A welding robot carries its wire spool on the side of its turning column. We need the support between column and spool, which also holds the end of the wire's conduit. Coordinates in mm: x to the rear, z up, y = 0 at the column's pad, outwards positive.

- Pad: four M10 threads, 16 deep, at x = −58 and 42, z = 212 and 272.
- Spool spindle: axis along y through x = 200, z = 370, held by one M12 screw from behind. A guard of radius 167 sits at its root.
- Spool load: 200 N downwards, 64 outside the support's face.
- Conduit fitting: M16 thread, upright, at x = 300, y = 74; its seat is at z = 565.
- The column turns at up to 159°/s with hard stops and starts; the spool shouldn't wobble.
- Spatter and knocks from spools being changed. 400 robots a year.

Pad and spindle face the same way, so a flat plate can join them; only the conduit's seat lies square to it. One sheet with one bend therefore does the whole job. It is laser cut and painted, with no welding and no tool to pay for.

The spool's weight acts 67 mm from the plate's middle: 200 × 67 = 13,400 N mm. Where the arm leaves the pad it is about 102 mm wide. In 6 mm sheet that gives a section of 612 mm³ and 22 MPa, low for S355. Wobble sets the thickness: 4 mm sheet would bend 3.4 times as far.

- The web runs slantwise from the pad to the spindle and on up to the conduit, with large radii at its corners.
- The top is bent outwards at an inner radius of 10 mm. It is 100 mm wide and reaches 100 mm, with a 16.5 mm hole for the fitting. It passes above the guard, whose top is at z = 537.

The part in build123d (millimetres):

```python
"""Spool bracket. Here the column's pad is at y = -220 and outwards is -y; x and z are as in the brief."""

from build123d import *

CLEAR = {3: 3.4, 4: 4.5, 5: 5.5, 6: 6.6, 8: 9, 10: 11, 12: 13.5}
CUT = Mode.SUBTRACT
O = (0, 0)


def spot(axis, at, centre=O):
    u, v = centre
    return Vector({"x": (at, u, v), "y": (u, at, v), "z": (u, v, at)}[axis])


def level(axis, at):
    return Plane(spot(axis, at), spot(axis, 0, (1, 0)), spot(axis, -1 if axis == "y" else 1))


def grid(us, vs, centre=O):
    return [(centre[0] + u, centre[1] + v) for u in us for v in vs]


def rounded(*corners):
    """A polygon through (u, v, corner radius)."""
    with BuildSketch() as outline:
        Polygon(*[c[:2] for c in corners], align=None)
        for u, v, radius in corners:
            if radius:
                fillet(outline.vertices().sort_by_distance((u, v, 0))[0], radius)
    return outline.face()


def prism(axis, outline, a, b, mode=Mode.ADD):
    return extrude(level(axis, a) * outline, amount=abs(b - a), dir=spot(axis, 1 if b > a else -1), mode=mode)


SPOOL_PAD_Y = -220
SPOOL_SPOTS = grid((-50, 50), (-30, 30), (-8, 242))
SPOOL = (200, 370)  # x and z of its axis
SPOOL_BRACKET_THICK, SPOOL_BRACKET_BEND = 6, 10
GUIDE_X = (247, 347)
GUIDE_Z = 565
GUIDE_REACH = 100
GUIDE = (300, -294)


def pierced(outline, *holes):
    """An outline with holes: (centres, diameter) or (centres, diameter, travel of a slot along x)."""
    with BuildSketch() as flat:
        add(outline)
        for spots, d, *travel in holes:
            with Locations(*spots):
                if travel:
                    SlotCenterToCenter(travel[0], d, mode=CUT)
                else:
                    Circle(d / 2, mode=CUT)
    return flat.face()


def spool_bracket_web():
    top = GUIDE_Z - SPOOL_BRACKET_THICK - SPOOL_BRACKET_BEND
    return pierced(rounded((-80, 193, 12), (92, 193, 70), (240, 345, 40), (GUIDE_X[1], 500, 20), (GUIDE_X[1], top, 0), (GUIDE_X[0], top, 0), (GUIDE_X[0], 532, 10),
                           (140, 420, 40), (50, 291, 50), (-80, 291, 12)), (SPOOL_SPOTS, CLEAR[10]), ([SPOOL], CLEAR[12]))


def spool_bracket_flange():
    root = SPOOL_PAD_Y - SPOOL_BRACKET_THICK - SPOOL_BRACKET_BEND
    end = SPOOL_PAD_Y - SPOOL_BRACKET_THICK - GUIDE_REACH
    return pierced(rounded((GUIDE_X[0], end, 8), (GUIDE_X[1], end, 8), (GUIDE_X[1], root, 0), (GUIDE_X[0], root, 0)), ([GUIDE], 16.5))


def bend(centre, thick, radius, turn):
    """Section of a square bend of that inner radius."""
    with BuildSketch() as quarter:
        Circle(radius + thick)
        Circle(radius, mode=CUT)
        Rectangle(2 * (radius + thick), 2 * (radius + thick), align=(Align.MIN, Align.MIN), mode=Mode.INTERSECT)
    return Pos(*centre) * Rot(0, 0, turn) * quarter.face()


t, r = SPOOL_BRACKET_THICK, SPOOL_BRACKET_BEND
with BuildPart() as bracket:
    prism("y", spool_bracket_web(), SPOOL_PAD_Y, SPOOL_PAD_Y - t)
    prism("x", bend((SPOOL_PAD_Y - t - r, GUIDE_Z - t - r), t, r, 0), *GUIDE_X)
    prism("z", spool_bracket_flange(), GUIDE_Z - t, GUIDE_Z)

result = bracket.part
```
